The tapering tail of a 6,000 m vehicle holds heavy steering gear. This piece gives back some lift there. Distances run forward from the tail bulkhead's front face.

- Another buoyancy ring fills 0 to 90 mm; this one lies ahead of it.
- Skin, inside radius: 201 mm at 90 mm, 219 mm at 180 mm.
- Steering gear and an oil compensator reach 140 mm from the axis and must stay accessible.
- Four M8 x 200 screws with 2 mm washers, 162 mm from the axis and 90° apart, run through both rings. They need at least 10 mm of thread in the bulkhead.
- Lift in sea water: at least 25 N.
- At depth the ring may draw inward by up to 1.4 mm against the screws.
- Two a year.

Lift at 6,000 m calls for rigid syntactic foam rated to that depth, at 0.49 g/cm³. Ordinary foam would crush. It comes in blocks, and a router cuts it flat.

The ring is 90 mm thick. With the other ring and the washer, the screws have 18 mm left for the bulkhead. The bore radius is 142 mm, 2 mm clear of the compensator. The outside radius is 199 mm, set by the skin at the narrow aft end, where it leaves 1.8 mm. That gives 5.5 litres and 5.5 × (1.025 − 0.49) × 9.81 = 29 N.

The outside stays straight. Following the taper would add about one litre, or 5 N, but would need a sloping cut that this lift target doesn't ask for.

The screw holes are 11 mm for M8, so the foam can draw in 1.5 mm under its washers without pulling on the screws.

CAD program (build123d, mm):

```python
"""Taper foam. Its aft face lies on z = 0, 90 mm ahead of the bulkhead's front face, and z points forward.

Stations (x) run aft from the vehicle's nose.
"""

import math
from functools import cache
from build123d import *

HULL_R = 266.5
SKIN = 8
TAPER_X, TAIL_ARC = 4200, 2500
FOAM_T = 90
CONE_HOLE_R = 142
CONE_SCREW_R = 162
CONE_SCREW_HOLE = 11
GIMBAL_X = 5060
BULKHEAD_T = 15
HORN_Z = -60
LINK = 105
ROD_IN = 20
WIPER = (20, 30, 5)
GLAND_END = BULKHEAD_T + WIPER[2]
ROD_TIP = GLAND_END + ROD_IN + 2
CLEVIS_PIN = 30
BULKHEAD_X = GIMBAL_X + HORN_Z - LINK - CLEVIS_PIN - ROD_TIP


def around(r, angles, z=0):
    """Places on a circle, z along the axis and x pointing outward."""
    return [Rot(0, 0, a) * Pos(r, 0, z) for a in angles]


def tail_r(x, depth=0):
    """Radius of the tail at x, that far under the skin."""
    return HULL_R - TAIL_ARC + math.sqrt((TAIL_ARC - depth) ** 2 - max(x - TAPER_X, 0) ** 2)


def drilled(places, d, depth):
    with Locations(*places):
        Hole(d / 2, depth)


CONE_SCREWS = around(CONE_SCREW_R, range(0, 360, 90))


def foam_ring(end):
    """Fits inside the tail as far aft as that station, round the actuators."""
    with BuildPart() as foam:
        with BuildSketch():
            Circle(round(tail_r(end, SKIN + 2)))
            Circle(CONE_HOLE_R, mode=Mode.SUBTRACT)
        extrude(amount=FOAM_T)
        drilled(CONE_SCREWS, CONE_SCREW_HOLE, FOAM_T)
    return foam.part


@cache
def make_taper_foam():
    return foam_ring(BULKHEAD_X - FOAM_T)


result = make_taper_foam()
```
